This plate carries the left side, seen from the front, of a deck on which a figure's pelvis jumps. Half of the air cylinder's 480 N peak comes to it.

Datum: the cylinder's axis, and the deck's underside. The plate stands against the flush outer faces of three bars, centred 58, 108 and 153 mm below. The top and bottom bars have 6.6 mm cross holes at 9 and 80 mm forward, the middle one at 9 mm only; screws enter from inside. The deck's M6 screws come down at 60 mm ahead and behind, 6 mm out from the bars.

A clamp block sits on the bars from 75 to 110 mm behind the axis, up to 45 mm below the deck. Screw heads at 140 mm forward need a key. A dummy lever of 8 mm rod hangs from the plate 106 mm forward, 10 mm out from the bars, and must be locked. Post feet stand 42 mm out. One is needed.

A beam under the deck and a leg down the bars answer the layout. The beam is 40 mm high, so it passes over the clamp block. The leg ends 115 mm forward, which leaves the screw heads at 140 mm open to a key.

I cut the outline from 20 mm 6061-T6 plate and mill the outer face back by 8 mm. The remaining 12 mm holds five M6 threads for the bars. It also puts the deck screws, 6 mm out, in the middle of the wall. At 240 N over two screws they are lightly loaded.

A 10 mm flange stays along the top. At the leg's front edge an 18 mm strip keeps the full 20 mm thickness. The lever's 8.2 mm socket runs up into this strip from below, and an M5 thread from outside takes the screw that locks it. The beam runs on forward as a 12 mm lip.

The model, in FreeCAD:

```python
"""Left hip plate.

Forward is -Y and up is Z. The cylinder's axis lies at Y = -725 and the deck's underside at Z = 108.
The face against the bars lies at X = 0, and the outer face at X = -20.
"""

import math

import FreeCAD as App
import Part
from FreeCAD import Vector

X = Vector(1, 0, 0)
Z = Vector(0, 0, 1)
PITCH = {3: 0.5, 4: 0.7, 5: 0.8, 6: 1, 8: 1.25, 10: 1.5, 12: 1.75, 16: 2}
THREAD_DEPTH = {3: 8, 4: 11, 5: 14, 6: 17, 8: 22, 10: 25}
FLOOR_TOP = -60
RAIL_TOP, UPPER_H, LOWER_H = 70, 40, 30
UPPER_Z, LOWER_Z = RAIL_TOP - UPPER_H / 2, FLOOR_TOP + LOWER_H / 2
RAIL_Z = (UPPER_Z, LOWER_Z)
HIP_T, HIP_TOP, HIP_BACK, HIP_LEG, HIP_WEB, HIP_FRONT, HIP_POCKET = 20, 108, -600, -720, (-822, -840), -900, 8
HIP_SCREWS = (-734, -805)
RELEASE_D = 8
RELEASE_Y = -831
RELEASE_PATH = [(RELEASE_Y, -35), (RELEASE_Y, -92), (-957, -108), (-1034, -60), (-1056, -60)]
PELVIS_Y = -725
HIP_DECK_SCREWS = (-60, 60)


def outline(corners, x):
    """A face at x with square (y, z) or (y, z, radius) corners."""
    points = [Vector(x, c[0], c[1]) for c in corners]
    bends = []
    for i, p in enumerate(points):
        r = corners[i][2] if len(corners[i]) > 2 else 0
        a = (points[i - 1] - p).normalize() * r
        b = (points[(i + 1) % len(points)] - p).normalize() * r
        bends.append((r, p + a, p + (a + b) * (1 - math.sqrt(0.5)), p + b))
    edges = []
    for i, (r, start, middle, end) in enumerate(bends):
        if r:
            edges.append(Part.Arc(start, middle, end).toShape())
        edges.append(Part.LineSegment(end, bends[(i + 1) % len(bends)][1]).toShape())
    return Part.Face(Part.Wire(edges))


def drill(points, along, d, depth, thread=0, blind=False):
    """Holes that enter at the points. A blind one ends in the drill's point, a blind thread also in two pitches of core hole."""
    run_on = 2 * PITCH[d] if thread and blind else 0
    core = d - PITCH[d] if thread else d
    tools = []
    for p in points:
        tools.append(Part.makeCylinder(d / 2, depth + 1, p - along, along))
        if run_on:
            tools.append(Part.makeCylinder(core / 2, run_on, p + along * depth, along))
        if blind:
            tools.append(Part.makeCone(core / 2, 0, 0.3 * core, p + along * (depth + run_on), along))
    return tools


def tapped(points, along, m, through=0):
    return drill(points, along, m, through or THREAD_DEPTH[m], thread=m, blind=not through)


HIP_RECESS = [(HIP_BACK + 20, HIP_TOP - 10), (HIP_WEB[0], HIP_TOP - 10, 28), (HIP_WEB[0], FLOOR_TOP - 30), (HIP_BACK + 20, FLOOR_TOP - 30)]

bottom = FLOOR_TOP - 7
plate = outline([(HIP_BACK, RAIL_TOP - 2, 4), (HIP_BACK, HIP_TOP, 4), (HIP_FRONT, HIP_TOP, 3), (HIP_FRONT, HIP_TOP - 12, 3), (HIP_WEB[1], HIP_TOP - 12, 25),
                 (HIP_WEB[1], bottom, 3), (HIP_LEG, bottom, 4), (HIP_LEG, RAIL_TOP - 2, 10)], -HIP_T).extrude(X * HIP_T)
# The recess tool starts 1 mm outside the outer face
plate = plate.cut(outline(HIP_RECESS, -HIP_T - 1).extrude(X * (HIP_POCKET + 1)))

# The rail screws' holes run 1 mm out into the recess
holes = tapped([Vector(0, y, z) for y in HIP_SCREWS for z in RAIL_Z] + [Vector(0, HIP_SCREWS[0], 0)], X * -1, 6, HIP_T - HIP_POCKET + 1)
holes += tapped([Vector(-(HIP_T - HIP_POCKET) / 2, PELVIS_Y + y, HIP_TOP) for y in HIP_DECK_SCREWS], Z * -1, 6)
holes += drill([Vector(-HIP_T / 2, RELEASE_Y, bottom)], Z, RELEASE_D + 0.2, RELEASE_PATH[0][1] - bottom + 1, blind=True)
holes += tapped([Vector(-HIP_T, RELEASE_Y, LOWER_Z - 8)], X, 5, HIP_T / 2 - 2)

result = plate.cut(holes).removeSplitter()
Part.show(result)
```
